In a 42-circuit panelboard the neutral wires end on two upright terminal bars; 8,000 bars a year. Between them they need a terminal for each circuit, 14 to 4 AWG (up to 5.9 mm), and four that take up to 2/0 AWG (10.6 mm) for 125 A circuits. Wires enter from the side and are tightened from the front.

Measure y from the bar's middle. Insulating bridges carry it at y = ±73, each with an M6 insert and kerbs 17.8 mm apart. A copper cross bar, 40 mm wide, lies on its front face at y = 0, held by two M6 screws at y = ±10. It brings 300 A, half to each end. The feeder's cables pass in front as far as y = ±27.

An earthed 8 mm stud stands 25 mm beside the bar's axis at y = 131, ending 5 mm behind its back face; keep 12.7 mm of air. Cable work puts up to 245 N of lift on the cross bar's joint. Indoors, 40 °C.

Current enters in the middle and leaves both ways, 150 A an arm, so the terminals are spread evenly about the joint. Each bar has 22 holes of 6.3 mm with M6 set screws at 7.9 mm pitch, 44 in the pair. They start at y = ±31, clear of the feeder's cables. An 11 mm hole with an M10 screw at each end takes the large wires; out there the section has only that wire's current left to carry.

A 16 x 22 mm section keeps about 205 mm² beside a small terminal: 150 / 205 = 0.7 A/mm². That is low enough for aluminium, which costs less than copper. The 16 mm width fits the kerbs and leaves 13 mm sideways to the stud.

The lift bends the bar between its bridges: 245 x 146 / 4 = 8.9 N m, or 11 MPa beside a joint screw.

The bar is sawn to 283 mm, drilled and tapped in two set-ups, and tinned because copper is clamped to it.

The part in CadQuery (millimetres):

```python
"""Neutral bar. It lies on its back: y runs along it from its middle, z = 0 is its back face, and its top here is the front face of the upright bar."""

import math
import cadquery as cq

SIDES = (-1, 1)
M6 = 6
M6_CLEAR = 6.6
M6_CORE = 5
PITCH = {5: 0.8, 6: 1, 8: 1.25, 10: 1.5, 20: 2.5}  # ISO metric coarse
DRILL_POINT = 140
NEUTRAL_FIX = 73
NEUTRAL_WAYS, NEUTRAL_FIX_ROOM = (5, 6), 10.4  # terminals to each side of a fixing screw, 22 on each bar; the first stand clear of the feeder's cables
NEUTRAL_BAR_W, NEUTRAL_BAR_L, NEUTRAL_BAR_H = 16, 283, 22
CROSS_SCREW_PITCH = 20
CROSS_TAP_DEPTH = 16
WAY_PITCH, WAY_D, WAY_DROP = 7.9, 6.3, 10.5  # terminals for 14 to 4 AWG, so far under a bar's top
LARGE_WAY_Y, LARGE_WAY_D, LARGE_WAY_DROP = 133, 11, 13.5  # two more terminals on each bar, 6 to 2/0 AWG, for 125 A branches
WAY_SCREW_D = 6
LARGE_SCREW_D = 10


def span(size, middle=0):
    return middle - size / 2, middle + size / 2


def terminal_depths(d, drop, screw):
    """A terminal's screw hole is drilled to the floor of its wire hole and tapped as far as that allows, so that the screw closes on the thinnest wire."""
    floor = round(drop + d / 2 - 0.05, 1)
    return floor, floor - 1.6 * PITCH[screw]


def terminals(bar, width, height, ys, d=WAY_D, drop=WAY_DROP, screw=WAY_SCREW_D):
    """A wire hole through a bar that lies along y, and a tapped hole down across it, at each y."""
    wire_holes = (
        cq.Workplane("YZ")
        .pushPoints([(y, height - drop) for y in ys])
        .circle(d / 2)
        .extrude(width / 2, both=True)
    )
    core, (drilled, tapped) = screw - PITCH[screw], terminal_depths(d, drop, screw)
    tip = height - drilled - core / 2 / math.tan(math.radians(DRILL_POINT / 2))
    screw_hole = (
        cq.Workplane("XZ")
        .polyline([
            (0, height),
            (screw / 2, height),
            (screw / 2, height - tapped),
            (core / 2, height - tapped),
            (core / 2, height - drilled),
            (0.1, tip),
            (0, tip),
        ])
        .close()
        .revolve(360, (0, 0), (0, 1))
        .val()
    )
    screw_holes = (
        cq.Workplane("XY")
        .pushPoints([(0, y) for y in ys])
        .eachpoint(lambda loc: screw_hole.moved(loc))
    )
    return bar.cut(wire_holes).cut(screw_holes)


NEUTRAL_WAY_Y = [s * (NEUTRAL_FIX + way * (NEUTRAL_FIX_ROOM + k * WAY_PITCH)) for s in SIDES for way, count in zip(SIDES, NEUTRAL_WAYS) for k in range(count)]

joint = [(0, y) for y in span(CROSS_SCREW_PITCH)]
bar = cq.Workplane("XY").box(NEUTRAL_BAR_W, NEUTRAL_BAR_L, NEUTRAL_BAR_H, centered=(True, True, False))
bar = terminals(bar, NEUTRAL_BAR_W, NEUTRAL_BAR_H, NEUTRAL_WAY_Y)
bar = terminals(bar, NEUTRAL_BAR_W, NEUTRAL_BAR_H, span(2 * LARGE_WAY_Y), LARGE_WAY_D, LARGE_WAY_DROP, LARGE_SCREW_D)
bar = (
    bar.faces(">Z").workplane(origin=(0, 0, 0))
    .pushPoints(joint)
    .cboreHole(M6_CORE, M6, CROSS_TAP_DEPTH)
)
bar = (
    bar.faces(">Z").workplane(origin=(0, 0, 0))
    .pushPoints([(0, s * NEUTRAL_FIX) for s in SIDES])
    .hole(M6_CLEAR)
)

result = bar
```
